Between a robot's torso and head, a neck must hide a 20 mm square steel tube that carries the head, close the foot of a stand-up collar, and let a 5 mm cable pass behind the tube. With the torso's top as datum, the collar's inside is about 146 x 108 mm just above it, the head's lower opening is 74 mm across at 68 mm, and the flat underside of the head's frame, a bar 28 mm wide from front to back, is at 71 mm; a foam ring, 59 mm outside, 44 mm inside and 10 mm thick, is to be squeezed to 8 mm under that frame, to hold neck and collar down. It carries no other load, works indoors, and 150 are needed a year.

The steel tube carries the head, so the neck only has to cover, centre and press down. One ABS print does all three at 150 a year.

A floor about 3 mm thick fills the foot of the collar and is bonded to it. On it stands a round tube, 66 mm outside with a 3 mm wall, which leaves 4 mm all round in the head's opening. The tube stops 2 mm below the head's frame, so the head never rests on it.

A ledge inside, 8 mm below the frame, squeezes the 10 mm foam ring by 2 mm where the frame crosses it, at the left and right. The foam takes up tolerances in height and keeps the neck from rattling. Under the ledge a cone widens it gradually, so that it prints upright without support.

A square collar, 12 mm high with the floor and with 0.3 mm of play on each side, centres the neck on the steel tube and stops it turning. Behind it a 24 x 10 mm slot passes the cable.

The model, in CadQuery:

```python
"""Neck. A tube on a floor that closes the collar. A square pilot centres it on the steel tube, and the head's frame presses it onto the torso through a foam pad.

Heights count from the ground under the robot: the torso's top is at z = 1256. The front faces -y.
"""

import math
import cadquery as cq

WALL = 3
BOND = 0.1  # glue line round the floor, and gap under it
TORSO_TOP = 1256
COLLAR_ROWS = ((1232, 100, 68, 68, 2.3), (1246, 86, 61, 61, 2.25), (1260, 76, 57, 57, 2.1), (1278, 81, 63, 60, 2), (1304, 98, 78, 70, 2), (1350, 118, 96, 84, 2))
NECK_D = 66
HEAD_Z = 1434
HEAD_CHIN = 110
THIN = 2
NECK_TUBE = 20
NECK_PLAY = 0.6
RING_FLAT = HEAD_Z - HEAD_CHIN + 3
NECK_TOP, NECK_PILOT, NECK_SLOT, NECK_SLOT_Y = RING_FLAT - 2, 12, (24, 10), 21
NECK_PAD, NECK_PAD_GAP = (59, 44, 10), 8  # foam ring: outside, bore, thickness; and what it is squeezed to
FAR = 700


def smooth(rows, count):
    """Rows at even steps, on curves that pass through the given ones without overshooting."""
    steps = [math.dist(a, b) for a, b in zip(rows, rows[1:])]
    rates = [[(v - u) / h for u, v in zip(a, b)] for a, b, h in zip(rows, rows[1:], steps)]
    slopes = [rates[0], *([2 * p * q / (p + q) if p * q > 0 else 0 for p, q in zip(a, b)] for a, b in zip(rates, rates[1:])), rates[-1]]
    out = []
    for i in range(count):
        s, k = i * sum(steps) / (count - 1), 0
        while k < len(steps) - 1 and s > steps[k]:
            s, k = s - steps[k], k + 1
        t, h = s / steps[k], steps[k]
        out.append([(1 + 2 * t) * (1 - t) ** 2 * a + t * (1 - t) ** 2 * h * p + t * t * (3 - 2 * t) * b + t * t * (t - 1) * h * q
                    for a, b, p, q in zip(rows[k], rows[k + 1], slopes[k], slopes[k + 1])])
    return out


def closed_curve(points):
    """A spline round a ring of points, as even at its start as anywhere else."""
    start = ((points[1] - points[-1]) * 8 - (points[2] - points[-2])) * (1 / 12)
    edge = cq.Edge.makeSpline([*points, points[0]], tangents=[start, start], parameters=list(range(len(points) + 1)), scale=False)
    return cq.Wire.assembleEdges([edge])


def skin(rings, inset):
    """A solid lofted through closed rings of points, each point set in by inset, square to the surface."""
    wires, n = [], len(rings[0])
    for k, ring in enumerate(rings):
        before, after = rings[max(k - 1, 0)], rings[min(k + 1, len(rings) - 1)]
        rounds = [ring[(i + 1) % n] - ring[i - 1] for i in range(n)]
        moves = [way.cross(b - a).normalized() * inset for way, a, b in zip(rounds, before, after)]
        if k in (0, len(rings) - 1):  # these rings stay flat
            axis = (ring[n // 4] - ring[0]).cross(ring[n // 2] - ring[0]).normalized()
            mean = sum(m.dot(axis) for m in moves) / n
            moves = [m + axis * (mean - m.dot(axis)) for m in moves]
        wires.append(closed_curve([p - m for p, m in zip(ring, moves)]))
    return cq.Solid.makeLoft(wires)


def ring_at(row, n=28):
    """Points round one row of an upright shell."""
    z, half_width, front, back, fullness = row
    points = []
    for i in range(n):
        c, s = math.cos(math.tau * (i + 0.5) / n), math.sin(math.tau * (i + 0.5) / n)
        r = (abs(c) ** fullness + abs(s) ** fullness) ** (-1 / fullness)
        points.append(cq.Vector(half_width * r * c, (back if s > 0 else front) * r * s, z))
    return points[6:] + points[:6]


def collar_body(inset=0):
    return cq.Workplane(obj=skin([ring_at(row) for row in smooth(COLLAR_ROWS, 14)], inset))


bore, ledge, ledge_r = NECK_D / 2 - WALL, RING_FLAT - NECK_PAD_GAP, NECK_PAD[1] / 2

floor = collar_body(WALL + BOND).intersect(
    cq.Workplane("XY", origin=(0, 0, TORSO_TOP + BOND)).box(2 * FAR, 2 * FAR, WALL - BOND, centered=(True, True, False))
)
tube = (
    cq.Workplane("XZ")
    .polyline([(bore, TORSO_TOP + 1), (NECK_D / 2, TORSO_TOP + 1), (NECK_D / 2, NECK_TOP), (bore, NECK_TOP), (bore, ledge), (ledge_r, ledge), (ledge_r, ledge - THIN),
               (bore, ledge - THIN - 1.5 * (bore - ledge_r))])
    .close()
    .revolve(360, (0, 0, 0), (0, 1, 0))
)
pilot = (
    cq.Workplane("XY", origin=(0, 0, TORSO_TOP + WALL))
    .rect(NECK_TUBE + 2 * WALL, NECK_TUBE + 2 * WALL)
    .extrude(NECK_PILOT - WALL)
    .edges("|Z")
    .fillet(WALL)
)
openings = (
    cq.Workplane("XY", origin=(0, 0, TORSO_TOP))
    .rect(NECK_TUBE + NECK_PLAY, NECK_TUBE + NECK_PLAY)
    .pushPoints([(0, NECK_SLOT_Y)])
    .slot2D(*NECK_SLOT)
    .extrude(NECK_PILOT)
)
neck = (
    floor.union(tube)
    .union(pilot)
    .cut(openings)
    .faces("<Z")
    .edges(cq.selectors.BoxSelector((-15, -15, TORSO_TOP - 1), (15, 30, TORSO_TOP + 1), boundingbox=True))
    .chamfer(0.8)
)

result = neck
```
